Design the window over a robot's lit eyes. By day it should look like one dark, glossy band; blue lights 10 to 30 mm behind it must shine through.

It lies in a recess of the face and continues the face's surface, an egg of 114 mm radius, 111 mm high above its centre and 135 mm deep below. Seen from the front, with that centre as datum, and measured 2 mm under the face's surface, the recess has corners at (±92, 40) and (±88, -54), rounded to 17 mm radius, and its sides pass through (±95, 0). It bows up to z = 43 and down to z = -61 in the middle. Its wall slants outward along lines from the centre, so at the surface the recess is nearly 2% larger. A black plastic rim behind it lies 2.05 mm under the face's surface.

The seam must keep out rain and look even. Temperatures run from 0 to 40 °C, and people wipe and touch it. It must come off to reach the lights. The tool has to pay back in 600 pieces; we make 300 a year.

The window is a shallow bowl, about 50 mm from its middle to its ends, in a clear and hard-wearing plastic. Smoked acrylic sheet, heated and formed over a simple tool, gives that gloss without the cost of a polished injection mould. The outline is routed afterwards, so its accuracy doesn't depend on forming.

The finished wall is 2 mm, which brings the outside flush with the face and leaves 0.05 mm to the rim behind.

Seen from the front, the inner edge runs 0.6 mm inside that outline of the recess all round, which makes the window about 189 x 103 mm on its inside and 192 x 105 mm on its outside. Acrylic grows by about 0.07 mm per metre and degree: over 40 degrees that is 0.5 mm across the width, or under 0.3 mm at each end. The seam stays open and takes a bead of elastic sealant.

The window's edge slants along lines from the egg's centre, as the recess's wall does, and is routed with a tilted cutter. Cut straight back from the same inner edge, it would leave an uneven seam: at the surface, 1.5 mm wide at the top and 4.2 mm at the ends. With the slant the seam is 0.7 to 1.2 mm wide, and about 0.6 mm all round as seen from the front.

There are no holes or clips to crack. Tape holds the window to the rim; once the bead is cut, a suction cup pulls it off.

CAD program (CadQuery, mm):

```python
"""Visor."""

import math
import cadquery as cq

HEAD_R = 114
CROWN = 111
CHIN = 135
VISOR_T = 2
VISOR_GAP = 0.6
VISOR_CORNER = 17
VISOR_TOP, VISOR_SIDE, VISOR_BOTTOM = (92, 40, 43), (95, 0), (88, -54, -61)  # corner x and z, and z in the middle


def egg_section(radius, above, below, depth):
    """Half the section of an egg about y, that far under its skin."""
    points = []
    for k in range(-10, 11):
        c, s, high = math.cos(k * math.pi / 20), math.sin(k * math.pi / 20), above if k > 0 else below
        points.append(cq.Vector(radius * c, high * s) - cq.Vector(c / radius, s / high).normalized() * depth)
    return (
        cq.Workplane("YZ")
        .spline(
            points,
            tangents=[(points[1].x, 0), (-points[-2].x, 0)],
            parameters=list(range(len(points))),
            scale=False,
        )
        .close()
    )


def egg(radius, above, below, depth=0):
    return egg_section(radius, above, below, depth).revolve(360, (0, 0), (0, 1))


def skull(depth):
    return egg(HEAD_R, CROWN, CHIN, depth)


def visor_outline(inward=0):
    (top_x, top_z, crest), (side_x, side_z), (low_x, low_z, dip) = VISOR_TOP, VISOR_SIDE, VISOR_BOTTOM
    top, side, low = (top_x - inward, top_z - inward), (side_x - inward, side_z), (low_x - inward, low_z + inward)
    other = lambda point: (-point[0], point[1])
    outline = (
        cq.Workplane("XY")
        .moveTo(*top)
        .threePointArc((0, crest - inward), other(top))
        .threePointArc(other(side), other(low))
        .threePointArc((0, dip + inward), low)
        .threePointArc(side, top)
        .wire()
        .val()
    )
    return outline.fillet2D(VISOR_CORNER - inward, outline.Vertices())


def on_inside(x, z):
    """The point on the visor's inside that is seen there from the front."""
    radius, high = HEAD_R - VISOR_T, (CROWN if z > 0 else CHIN) - VISOR_T
    return cq.Vector(x, -radius * math.sqrt(1 - (x / radius) ** 2 - (z / high) ** 2), z)


outline = visor_outline(VISOR_GAP)
corners = [vertex.Center() for vertex in outline.Vertices()]
start = max((p for p in corners if p.x > 0), key=lambda p: p.y)  # the right end of the top arc
start_angle = math.atan2(start.y, start.x)
seen = corners + [edge.positionAt(k / 8) for edge in outline.Edges() for k in range(1, 8)]
seen.sort(key=lambda p: (math.atan2(p.y, p.x) - start_angle) % (2 * math.pi))  # in order around the outline
rim = [on_inside(p.x, p.y) for p in seen]

# the edge slants along lines from the egg's centre, like the recess's wall
sections = [
    cq.Workplane("XZ")
    .workplane(offset=y)
    .spline([(p.x * y / -p.y, p.z * y / -p.y) for p in rim], periodic=True, makeWire=True)
    .val()
    for y in (HEAD_R / 4, HEAD_R + VISOR_T)
]

visor = skull(0).intersect(cq.Workplane(obj=cq.Solid.makeLoft(sections))).cut(skull(VISOR_T))

result = visor
```
